This is the non-rotating half of a helicopter drone's swashplate. Three servos above slide and tilt it, and a bearing passes the motion to a rotating ring. Heights are from the centre of the ball it tilts on.

- Ball joint: outer ring 19 mm in diameter, 6 mm wide, centred at 0, on a fixed 10 mm tube.
- Ring bearing: 25 mm bore, 7 mm wide, centred at 0; its inner ring is 28.6 mm outside.
- Three servo rods end in M3 ball links 120° apart. Their ball centres are 34 mm from the axis at +11 mm, and each ball stands 4.5 mm off its seat.
- Rotating links sweep up to +5 mm, out to 34 mm radius.
- With the plate at its highest, screw heads on a fixed plate above hang down to +19.8 mm, and a boss 18 mm in diameter round the tube to +18.5 mm.
- Tilt: 8° each way.
- Each rod pushes or pulls up to 156 N.
- Five a year.

Both bearings must share one axis, so the part is turned from 7075-T6 with both seats cut in one chucking. Each seat has a shoulder on one side only: 28.5 mm outside, which touches just the bearing's inner ring, and 17 mm inside. Retaining compound holds the rings, with 0.03 mm of play for it.

The servo rods need seats at 29.5 mm radius, but the rotating links sweep below +5 mm. So a neck carries a 59 mm rim from +7 to +15 mm, 2 mm clear of them. Tilted by 8° the rim's edge rises 4 mm, to 19 mm, and stays under the screw heads.

The M3 threads enter the rim radially at +11 mm, 5.5 mm deep. Inside, the top is dished to 42 mm, 5 mm deep. That saves about 16 g and leaves 8.5 mm of rim for the threads. The 17 mm hole clears the fixed tube at full tilt.

The part in OpenSCAD (millimetres):

```openscad
// Swashplate.

$fn = 192;

PITCH = 0.5;  // M3
BOND = 0.03;  // the play that retaining compound fills, where a bearing has a shoulder on one side only
SWASH_PLATE_R = 29.5;
SWASH_PLATE_UP = 11;
MASTHEAD_SERVOS = [70, 190, 310];

edge = 0.4;
outer_r = (25 - BOND) / 2;
bore_r = (19 + BOND) / 2;
lip_r = 17 / 2;
lip_edge = (bore_r - lip_r) / 3;  // the narrow lip takes a smaller chamfer
eps = 0.01;

// Drills down from the origin.
module drill(d, depth) {
    translate([0, 0, -depth])
        cylinder(d = d, h = depth + eps);
}

// Blind threads; the tap drill goes three pitches further.
module tap(d, depth) {
    drill(d, depth);
    drill(d - PITCH, depth + 3 * PITCH);
}

// Half section (r, z) of the turned piece, its edges chamfered.
module half_section() {
    polygon([
        // outside, upwards
        [outer_r - edge, -4.5], [outer_r, -4.5 + edge],
        [outer_r, 3.5],
        [14.25 - edge, 3.5], [14.25, 3.5 + edge],
        [14.25, 7],
        [SWASH_PLATE_R - edge, 7], [SWASH_PLATE_R, 7 + edge],
        [SWASH_PLATE_R, 15 - edge], [SWASH_PLATE_R - edge, 15],
        // bore, downwards
        [21 + edge, 15], [21, 15 - edge],
        [21, 10],
        [lip_r + edge, 10], [lip_r, 10 - edge],
        [lip_r, 3 + lip_edge], [lip_r + lip_edge, 3],
        [bore_r, 3],
        [bore_r, -4.5 + edge], [bore_r + edge, -4.5]
    ]);
}

difference() {
    rotate_extrude() half_section();
    for (a = MASTHEAD_SERVOS)
        rotate([0, 0, a])
            translate([SWASH_PLATE_R, 0, SWASH_PLATE_UP])
                rotate([0, 90, 0])
                    tap(3, 5.5);
}
```
